- A robot's wrist tilts on y in a fork and carries the tool's gear on x. Origin: their crossing; angles from +x to +z.
- Fork cheeks at y ±33.5.
- Tilt gear, −y side: 50 mm output, face at y −14.5, eight M3 threads on a 44 circle from +x, pin hole at 202.5°. Its fixed ring, 70 across, reaches in to y −21.5.
- Trunnion, +y side: 33 spigot, 51 flange on a face at y 24, four M3 on a 44 circle from −22.5°, a 1 mm O-ring round it.
- Tool gear: 56, back face at x 39, M3 on a 48 circle at ±45°, ±90°, ±135° from +y.
- Shaft sleeve: 22, from x 20; its 35 flange seats at x 32, three M3 on a 29 circle.
- Greased mitre gears, 21.5 across, on +x and +y; the tips of their pitch cones meet at the origin.
- Mastering at zero: the tilt by a 3 mm pin through the +y cheek, at 22.5° on a 72 circle; the tool's turn by a gauge in a 3 mm notch in the barrel's front rim, at −z.
- Peak tilt torque 28 Nm. M3 preload 2.7 kN.
- 500 a year.

Two gears, a trunnion and a sleeve meet here round one grease chamber. That's a hollow T: sand casting forms its outside, and the chamber is bored; A356 in T6 keeps it light at the arm's end. The seats for tilt gear and trunnion are bored in one set-up, so the wrist turns on a single line.

An 80 mm hub lies across the fork, milled to 64 mm wide, with 1.5 mm free at each cheek. A 62 mm barrel reaches forward to x 52. The tool gear sinks 13 mm into it, behind a wall of 3 mm, or 1.5 mm at the gauge's notch.

The tilt gear's screws enter from the +y side through 6 mm wells, since the gear covers the other end. There are seven for the eight threads: the one toward +x would cross the tool's shaft. They hold 7 × 2700 × 0.15 × 0.022 = 62 Nm by friction of 0.15, against 28 Nm.

The part in CadQuery (millimetres):

```python
"""Wrist body. J5 is the tilt, J6 the turn of the tool."""

import math
import cadquery as cq

X, Y, Z, ORIGIN = cq.Vector(1, 0, 0), cq.Vector(0, 1, 0), cq.Vector(0, 0, 1), cq.Vector(0, 0, 0)
PITCH = 0.5  # M3, ISO 261 coarse
CLEAR = 3.4  # M3, ISO 273 medium
FINE = 0.03
LEAD_IN = 0.5
DOWEL_D, DOWEL_LENGTH, PIN_GRIP, PIN_PLAY = 3, 10, 0.02, 0.03  # ISO 2338; each is pressed into one piece and slips into the other
FINE_CORD_GROOVE = (1.4, 0.8)  # for O-rings: width, depth

CAP_ANGLES = (45, 90, 135, 225, 270, 315)
J5_GEAR_D = 70
WRIST_HUB_D, WRIST_Y, WRIST_BARREL_D, WRIST_FACE = 80, 32, 62, 52
J5_OUTPUT = 14.5
J5_RING = 21.5
J5_OUTPUT_D = 50
J5_OUTPUT_CIRCLE = 44
J5_SCREWS = 8
J5_PIN_ANGLE = 202.5
TRUNNION_Y, CHAMBER_D, TRUNNION_D, TRUNNION_CIRCLE = 24, 33, 51, 44
J6_GEAR_D = 56
J6_GEAR_X = 39
J6_GEAR_CIRCLE = 48
SLEEVE_D, SLEEVE_X, SLEEVE_FLANGE_D, SLEEVE_CIRCLE = 22, 32, 35, 29  # the sleeve carries the J6 shaft, whose mitre gear passes the sleeve's seat in the wrist
WRIST_BOLT_DEPTH = 14
J5_MARK = ([22.5], 72)
NOTCH_DEPTH, NOTCH_WIDTH = 4, 3


def circle_of(angles, diameter, centre=ORIGIN, axis=Z, first=0):
    """Points on a pitch circle, from a count or a list of angles. They run from x to y about z, x to z about y, and y to z about x."""
    u, v = (X, Y) if axis.z else (X, Z) if axis.y else (Y, Z)
    angles = [first + 360 * k / angles for k in range(angles)] if isinstance(angles, int) else angles
    return [centre + (u * math.cos(math.radians(a)) + v * math.sin(math.radians(a))) * (diameter / 2) for a in angles]


def spun(section, at, out):
    """A half section of (diameter, height) corners, revolved about the line from a point along out."""
    across = Y if out.x else X
    return (
        cq.Workplane(cq.Plane(at, across, across.cross(out)))
        .polyline([(d / 2, h) for d, h in section])
        .close()
        .revolve(360, (0, 0, 0), (0, 1, 0))
    )


def bore(at, out, steps):
    """A stepped bore in the face at a point, with a lead-in at each seat. Each step: diameter, depth from the face, and "seat" if it fits something."""
    section, top = [(0, 0)], 0
    for d, depth, *seat in steps:
        section += [(d + 2 * LEAD_IN, -top), (d, -top - LEAD_IN)] if seat else [(d, -top)]
        section.append((d, -depth))
        top = depth
    return spun(section + [(0, -top)], at, out)


def blind_hole(at, out, d, depth, drill, drilled):
    """A tapped or reamed hole. drilled: how deep the drill cuts its full diameter."""
    point = drill / 2 / math.tan(math.radians(59))
    section = [(0, 0.5), (d, 0.5), (d, -depth), (drill, -depth), (drill, -drilled), (0, -drilled - point)]
    return spun(section, at, out)


def tapped_hole(at, out, depth):
    return blind_hole(at, out, 3, depth, 3 - PITCH, depth + 3 * PITCH)


def pin_hole(at, out, d, depth):
    return blind_hole(at, out, d, depth, round(d - 0.2, 1), depth + 1)


# hub and barrel, with a fillet where they meet
hub = cq.Workplane(cq.Plane((0, -45, 0), (-1, 0, 0), (0, 1, 0))).circle(WRIST_HUB_D / 2).extrude(90)
barrel = cq.Workplane("YZ").circle(WRIST_BARREL_D / 2).extrude(65)
body = (
    hub.union(barrel)
    .edges()
    .filter(lambda e: e.geomType() not in ("LINE", "CIRCLE"))
    .fillet(3)
)
body = body.intersect(
    cq.Workplane("XY").box(WRIST_FACE + 50, 2 * WRIST_Y, 100).translate(((WRIST_FACE - 50) / 2, 0, 0))
)

# stepped bores for the J5 gear, the trunnion and the J6 gear
body = (
    body.cut(bore(-Y * WRIST_Y, -Y, [
        (J5_GEAR_D + 2, WRIST_Y - J5_RING + 1),
        (J5_OUTPUT_D + FINE, WRIST_Y - J5_OUTPUT, "seat"),
        (CHAMBER_D, WRIST_Y + TRUNNION_Y, "seat"),
    ]))
    .cut(bore(Y * WRIST_Y, Y, [
        (TRUNNION_D + 1, WRIST_Y - TRUNNION_Y),
        (CHAMBER_D + 2 * FINE_CORD_GROOVE[0], WRIST_Y - TRUNNION_Y + FINE_CORD_GROOVE[1]),
    ]))
    .cut(bore(X * WRIST_FACE, X, [
        (J6_GEAR_D + FINE, WRIST_FACE - J6_GEAR_X, "seat"),
        (SLEEVE_FLANGE_D + 1, WRIST_FACE - SLEEVE_X),
        (SLEEVE_D, 41, "seat"),
    ]))
)

# J5 bolts, and the wells for their heads
bolt_spots = [(p.x, p.z) for p in circle_of(J5_SCREWS, J5_OUTPUT_CIRCLE, axis=Y)[1:]]  # the eighth would cross the J6 shaft
wells = (
    cq.Workplane("XZ", origin=(0, TRUNNION_Y, 0))
    .pushPoints(bolt_spots)
    .circle(6 / 2)
    .extrude(TRUNNION_Y + J5_OUTPUT - WRIST_BOLT_DEPTH)
)
bolts = (
    cq.Workplane("XZ", origin=(0, -J5_OUTPUT, 0))
    .pushPoints(bolt_spots)
    .circle(CLEAR / 2)
    .extrude(-(WRIST_BOLT_DEPTH + 0.5))
)
body = body.cut(wells).cut(bolts)

# A round-bottomed notch in the rim of the face. At its joint's mastering angle a gauge lies in it and in its mate across the seam.
notch = (
    cq.Workplane("YZ", origin=(WRIST_FACE + 1, 0, -WRIST_BARREL_D / 2 - NOTCH_WIDTH))
    .slot2D(3 * NOTCH_WIDTH, NOTCH_WIDTH, 90)
    .extrude(-(NOTCH_DEPTH + 1))
)
body = body.cut(notch)

# the J5 dowel is pressed in to half its length; the gauge pin slips in
for p in circle_of([J5_PIN_ANGLE], J5_OUTPUT_CIRCLE, -Y * J5_OUTPUT, Y):
    body = body.cut(pin_hole(p, -Y, DOWEL_D - PIN_GRIP, DOWEL_LENGTH / 2))
for p in circle_of(*J5_MARK, Y * WRIST_Y, Y):
    body = body.cut(pin_hole(p, Y, DOWEL_D + PIN_PLAY, DOWEL_LENGTH / 2 + 0.5))

# threads for the trunnion, the J6 gear and the sleeve
for p in circle_of(4, TRUNNION_CIRCLE, Y * TRUNNION_Y, Y, -22.5):
    body = body.cut(tapped_hole(p, Y, 7))
for p in circle_of(CAP_ANGLES, J6_GEAR_CIRCLE, X * J6_GEAR_X, X):
    body = body.cut(tapped_hole(p, X, 8.5))
for p in circle_of(3, SLEEVE_CIRCLE, X * SLEEVE_X, X):
    body = body.cut(tapped_hole(p, X, 6))

result = body
```
